This is the front of a small camera that users tilt up or down with a thumb. It closes the camera's housing and holds the camera module. Depths are from a ledge inside the housing; forward is positive.

- Housing: recess 17.2 × 20.4 mm with arched ends and rounded corners, rim at +2.7. The ledge is 1.5 wide; the opening behind it is clear to −11.
- Camera module: body 8.5 mm square and 4.0 thick, lens barrel 7.0 across and 2.0 tall in front of it, its mouth 3.0 wide. It goes in from behind, centred.
- A clear disc, 7.0 across and 0.5 thick, goes in front of the lens, not touching it.
- The module and the disc are glued into this part, and this part into the housing.
- Keep stray light off the lens, and its view open.
- Show the user where to push: up to 15 N near the upper or lower edge.
- A visible face; 100,000 a year.

A thumb pushes this face, so it sits on the housing's ledge and passes the 15 N straight into it. The outline is 17.0 × 20.2 mm, a close fit in the recess, and stands 0.4 mm above the rim.

It is an ABS moulding. Six fine steps lead from the edge down to a flat, and a sunk arrow at top and bottom marks where to push. In the middle six rings step down toward the lens, each 0.30 mm deep and all but the innermost 0.45 wide. That slope opens 56 degrees from the axis, and the steps break up reflections. A 5.6 mm hole ends the hood.

That hole is wider than the lens's mouth for the sake of the view. A 3.0 mm hole, just as wide as the mouth and with its front edge 1.6 mm ahead of it, would leave about 43 degrees from the middle of the mouth, but cut off slanting light at the mouth's rim and could darken the picture's corners. A 5.2 mm hole would leave 30 degrees from the rim, where a common module needs about 33. At 5.6 mm, with its front edge 1.9 mm ahead of the mouth, the hole leaves 35 degrees even from the rim, and still a 0.7 mm seat for the disc.

Behind the hole a 7.2 mm bore takes first the clear disc and then the lens barrel, with 0.1 mm between them. A square nest, 8.7 mm inside and 3 mm deep, centres the module's body, so the lens lines up with the hole without adjustment.

If the four corners between the round bore and the square nest were solid, they would be about 3.6 mm thick behind a 1.5 mm face, and would leave sink marks in the flat. So each has a pocket from behind, 4.2 mm deep from the nest's floor, that leaves a 1.2 mm wall round the bore. The pockets are 1.6 mm wide; wider ones would run out to points along the bore, and the mould's cores to knife edges. Between them the sides stay up to 2.3 mm thick, but mostly behind the rings, whose steps hide a faint sink.

The model, in CadQuery:

```python
"""Camera bezel: y up, z forward from the housing's tilt axis; the ledge is at z = 6.6."""

import math
import cadquery as cq

DRAFT = 0.6  # degrees, on the walls along a pull
RIB = 1.2
SLIP = 0.1
POD_R = 14.4
POD_LEDGE = 6.6
BEZEL_W, BEZEL_H, BEZEL_CROWN, BEZEL_CORNER, BEZEL_FRONT = 17.0, 20.2, 19.0, 3.2, 9.7
RIDGES, RIDGE_LAND, RIDGE_W, RIDGE_STEP = 6, 1.2, 0.35, 0.27
CONE_D, CONE_STEPS, CONE_W, CONE_STEP, APERTURE_D = 10.6, 6, 0.45, 0.3, 5.6
ARROW_Y, ARROW_W, ARROW_H, ARROW_LINE, ARROW_DEPTH = 8.8, 3.8, 1.9, 0.7, 0.1
WINDOW_Z = 5.0
WINDOW_T = 0.5
CAMERA_W = 8.5
LENS_D = 7.0
LENS_H = 2.0
NEST_H = 3.0
POCKET_W = 1.6


def level(z):
    return cq.Workplane("XY", origin=(0, 0, z))


def arched(half, top, crown, corner):
    """Straight sides, arched ends and round corners."""
    v = top - crown + math.sqrt(crown**2 - half**2)
    return (
        cq.Sketch()
        .segment((half, -v), (half, v))
        .arc((half, v), (0, top), (-half, v))
        .segment((-half, v), (-half, -v))
        .arc((-half, -v), (0, -top), (half, -v))
        .assemble()
        .vertices()
        .fillet(corner)
    )


def cushion(inset):
    return arched(BEZEL_W / 2 - inset, BEZEL_H / 2 - inset, BEZEL_CROWN - inset, BEZEL_CORNER - inset / 2)


CAMERA_SEAT = WINDOW_Z - WINDOW_T - SLIP - LENS_H


def arrow():
    """A chevron sunk in the ridges; its floor follows their slope."""
    side = [(ARROW_W / 2, ARROW_Y - ARROW_H), (ARROW_W / 2 - ARROW_LINE, ARROW_Y - ARROW_H)]
    floor = lambda y: (y, BEZEL_FRONT - RIDGE_STEP - ARROW_DEPTH - (BEZEL_H / 2 - RIDGE_LAND - y) * RIDGE_STEP / RIDGE_W)
    chevron = (
        level(POD_LEDGE)
        .polyline([(0, ARROW_Y), *side, (0, ARROW_Y - ARROW_LINE), *[(-u, v) for u, v in reversed(side)]])
        .close()
        .extrude(BEZEL_FRONT - POD_LEDGE)
    )
    above = cq.Workplane("YZ").polyline([floor(0), floor(POD_R), (0, POD_R)]).close().extrude(ARROW_W, both=True)
    return chevron.intersect(above)


def nest_pockets():
    """Coring under the corners of the camera's body; it leaves a wall round the bore."""
    return (
        cq.Sketch()
        .rarray(CAMERA_W - POCKET_W, CAMERA_W - POCKET_W, 2, 2)
        .rect(POCKET_W, POCKET_W)
        .reset()
        .circle(LENS_D / 2 + SLIP + RIB, mode="s")
    )


def make_camera_bezel():
    plateau, nest = BEZEL_FRONT - RIDGES * RIDGE_STEP, CAMERA_W / 2 + SLIP
    bezel = (
        level(POD_LEDGE)
        .placeSketch(cushion(0))
        .extrude(BEZEL_FRONT - POD_LEDGE, taper=DRAFT)
        .faces(">Z")
        .edges()
        .chamfer(0.45)
    )

    # nest of the camera
    nest_w = 2 * (nest + RIB + 0.1)
    bezel = bezel.union(
        cq.Workplane("YX", origin=(0, 0, POD_LEDGE))
        .placeSketch(cq.Sketch().rect(nest_w, nest_w).vertices().fillet(1.4))
        .extrude(POD_LEDGE - CAMERA_SEAT + NEST_H, taper=DRAFT)
    )

    for k in range(RIDGES):
        depth = (k + 1) * RIDGE_STEP
        bezel = bezel.cut(level(BEZEL_FRONT - depth).placeSketch(cushion(RIDGE_LAND + k * RIDGE_W)).extrude(depth))
    for k in range(CONE_STEPS):
        depth = (k + 1) * CONE_STEP
        bezel = bezel.cut(level(plateau - depth).circle(CONE_D / 2 - k * CONE_W).extrude(depth))
    for angle in (0, 180):
        bezel = bezel.cut(arrow().rotate((0, 0, 0), (0, 0, 1), angle))

    bezel = bezel.cut(level(WINDOW_Z).circle(APERTURE_D / 2).extrude(plateau - WINDOW_Z))
    bezel = bezel.cut(level(CAMERA_SEAT).circle(LENS_D / 2 + SLIP).extrude(WINDOW_Z - CAMERA_SEAT))
    bezel = bezel.cut(level(CAMERA_SEAT - NEST_H).rect(2 * nest, 2 * nest).extrude(NEST_H, taper=DRAFT))
    # against sink marks in the flat
    return bezel.cut(level(CAMERA_SEAT).placeSketch(nest_pockets()).extrude(POD_LEDGE - CAMERA_SEAT, taper=DRAFT))


result = make_camera_bezel()
```
